When the toy quadcopter drifts into a wall, something other than the propeller has to touch first. Design that guard for the outer quarter of each rotor, 45° to each side of the arm.

Datum: rotor axis, x outboard, z up from the body's seam, mm. The pod below has a flat top at z 10.5, with a rounded shoulder out to radius 15 and a neck of radius 4 on the axis. Two 1.7 tapping screws go in at x 5, y ±6.6. The blades reach radius 67.5. Their lowest edge is at z 22.3 near radius 20 and about z 27.3 near the tip. Stay within 95 of the axis along the craft's sides.

The toy weighs up to 120 g and may hit at 1 m/s, which is 0.06 J. Every gram costs flight time. 400,000 a year.

A guard should bend and come back, so I choose polypropylene, injection moulded in one piece.

The rim runs at 77 mm radius with its top at z 25.2, about 8 mm outside the blade tips and 2.5 mm below them. Three spokes carry it, at the middle and both ends. They curve up from the pod and pass more than 5 mm under the blades near the tips. Each is deepest at the root, 2.8 × 3.6 mm, where the bending is greatest, and thins to 2.3 × 2.7 mm at the rim.

The rim is 2.7 × 3.6 mm, cored from below by a 1.2 mm channel to save weight and avoid a thick section. Ribs are widest at half height, where the mould parts. Rounded knuckles finish both corners.

A 2.5 mm plate takes the two screws.

The slenderness is a compromise: a hard bump can still push the rim into the blades, so the 1 m/s case needs a test.

The model, in build123d:

```python
"""Guard."""

import math
from build123d import *

DRAFT = 0.6
PLAY = 0.1
CLEAR_D = 1.9
POD_TOP = 10.5
GUARD_ANGLE, GUARD_WEB, GUARD_EDGE = 44.5, 4, 0.8
SPOKE_LINE = ((14.8, 11.1), (45, 14.8), (77, 23.4))  # radius and height, from root to rim
GUARD_RIM, GUARD_ROOT, GUARD_SPOKE, GUARD_KNUCKLE = (2.7, 3.6), (2.8, 3.6), (2.3, 2.7), (3.6, 4.1)  # width, height
CHANNEL_W, CHANNEL_TOP, CHANNEL_LAND = 1.2, 1.0, 3  # the rim is cored from below, between the spokes; the land is in degrees
ROOT_IN, ROOT_OUT, ROOT_ANGLE, ROOT_TOP, ROOT_SKIRT_Z, ROOT_EAR_R = 4.3, 15.8, 53, 13, 8, 2.6
ROOT_SLOT_R, ROOT_SLOT_W, ROOT_SLOT_ARC = 12.8, 1.5, 26
GUARD_SCREWS = ((5, 6.6), (5, -6.6))


def lean(height, draft=DRAFT):
    return abs(height) * math.tan(math.radians(draft))


def polar(r, angle):
    return r * math.cos(math.radians(angle)), r * math.sin(math.radians(angle))


def post(d, z0, z1, draft=DRAFT):
    """A round boss or core pin, d across at z0, narrowing toward z1 (widening, if the draft is negative)."""
    plane = Plane((0, 0, z0), x_dir=(1, 0, 0), z_dir=(0, 0, z1 - z0))
    if not draft:
        return Solid.make_cylinder(d / 2, abs(z1 - z0), plane)
    return Solid.make_cone(d / 2, d / 2 - lean(z1 - z0, draft), abs(z1 - z0), plane)


def rib_section(width, height):
    """Widest at half height, where the mould parts."""
    with BuildSketch(mode=Mode.PRIVATE) as section:
        narrow = width / 2 - lean(height / 2, 3)
        Polygon((width / 2, 0), (narrow, height / 2), (-narrow, height / 2), (-width / 2, 0), (-narrow, -height / 2), (narrow, -height / 2), align=None)
        fillet([v for v in section.vertices() if abs(v.Y) > PLAY], GUARD_EDGE)
    return section.sketch


def sector(r0, r1, angle):
    """A ring sector about +x, reaching angle to each side."""
    with BuildSketch(mode=Mode.PRIVATE) as shape:
        with BuildLine():
            for r in (r0, r1):
                ThreePointArc(polar(r, -angle), (r, 0), polar(r, angle))
            for side in (1, -1):
                Line(polar(r0, side * angle), polar(r1, side * angle))
        make_face()
    return shape.sketch


def rim_channels():
    rim_r, rim_z = SPOKE_LINE[-1]
    depth, arc = GUARD_RIM[1] - CHANNEL_TOP + PLAY, GUARD_ANGLE - 2.5 * CHANNEL_LAND
    with BuildPart(mode=Mode.PRIVATE) as channel:
        with BuildSketch(Plane.XZ):
            with Locations((rim_r, rim_z - GUARD_RIM[1] / 2 - PLAY)):
                Trapezoid(CHANNEL_W, depth, 89, align=(Align.CENTER, Align.MIN))
        revolve(axis=Axis.Z, revolution_arc=arc)
    return [Rot(0, 0, start) * channel.part for start in (1.5 * CHANNEL_LAND, CHANNEL_LAND - GUARD_ANGLE)]


rim_r, rim_z = SPOKE_LINE[-1]
path = Edge.make_three_point_arc(*((r, 0, z) for r, z in SPOKE_LINE))
with BuildPart() as spoke:
    for t in (0, 0.25, 0.5, 0.75, 1):  # deepest at the root
        with BuildSketch(Plane(path @ t, x_dir=(0, 1, 0), z_dir=path % t)):
            add(rib_section(*(root + t * (end - root) for root, end in zip(GUARD_ROOT, GUARD_SPOKE))))
    loft()
with BuildPart() as knuckle:  # rounds off each corner
    with BuildSketch(Plane.XZ):
        add(rib_section(*GUARD_KNUCKLE))
        split(bisect_by=Plane.YZ)
    revolve(axis=Axis.Z)
with BuildPart() as guard:
    with BuildSketch(Plane.XZ.rotated((0, 0, -GUARD_ANGLE))):
        with Locations((rim_r, rim_z)):
            add(rib_section(*GUARD_RIM))
    revolve(axis=Axis.Z, revolution_arc=2 * GUARD_ANGLE)
    with Locations(*[(*polar(rim_r, side * GUARD_ANGLE), rim_z) for side in (1, -1)]):
        add(knuckle.part)
    with PolarLocations(0, 3, -GUARD_ANGLE, 3 * GUARD_ANGLE):
        add(spoke.part)
    with BuildSketch(Plane(path @ 1, x_dir=(0, 1, 0), z_dir=(path % 1).cross(Vector(0, 1, 0)))):  # web where the middle spoke meets the rim
        reach, back = GUARD_WEB + GUARD_SPOKE[0] / 2 - PLAY, GUARD_WEB + GUARD_RIM[0] / 2 - PLAY
        with Locations((0, 0.3)):
            Rectangle(2 * reach, back - 0.3, align=(Align.CENTER, Align.MIN))
        with Locations((reach, back), (-reach, back)):
            Circle(GUARD_WEB, mode=Mode.SUBTRACT)
    extrude(amount=GUARD_SPOKE[1] / 2 - GUARD_EDGE + 0.15, both=True)
    with BuildSketch(Plane.XZ.rotated((0, 0, -ROOT_ANGLE))):  # plate and skirt that sit on the pod
        Polygon((ROOT_IN, POD_TOP), (ROOT_OUT - 1.4, POD_TOP), (ROOT_OUT - 1.2, ROOT_SKIRT_Z), (ROOT_OUT - 0.15, ROOT_SKIRT_Z),
                (ROOT_OUT, POD_TOP + 1.1), (ROOT_OUT - 0.05, ROOT_TOP), (ROOT_IN, ROOT_TOP), align=None)
    revolve(axis=Axis.Z, revolution_arc=2 * ROOT_ANGLE)
    with Locations(*GUARD_SCREWS):
        add(post(2 * ROOT_EAR_R, POD_TOP, ROOT_TOP, 1))
    with BuildSketch(Plane.XY.offset(POD_TOP)):
        with Locations(*GUARD_SCREWS):
            Circle(CLEAR_D / 2)
        with PolarLocations(0, 2, -GUARD_ANGLE / 2, 2 * GUARD_ANGLE):
            add(sector(ROOT_SLOT_R - ROOT_SLOT_W / 2, ROOT_SLOT_R + ROOT_SLOT_W / 2, ROOT_SLOT_ARC / 2))
    extrude(amount=ROOT_TOP - POD_TOP, mode=Mode.SUBTRACT)
    add(rim_channels(), mode=Mode.SUBTRACT)

result = guard.part
```
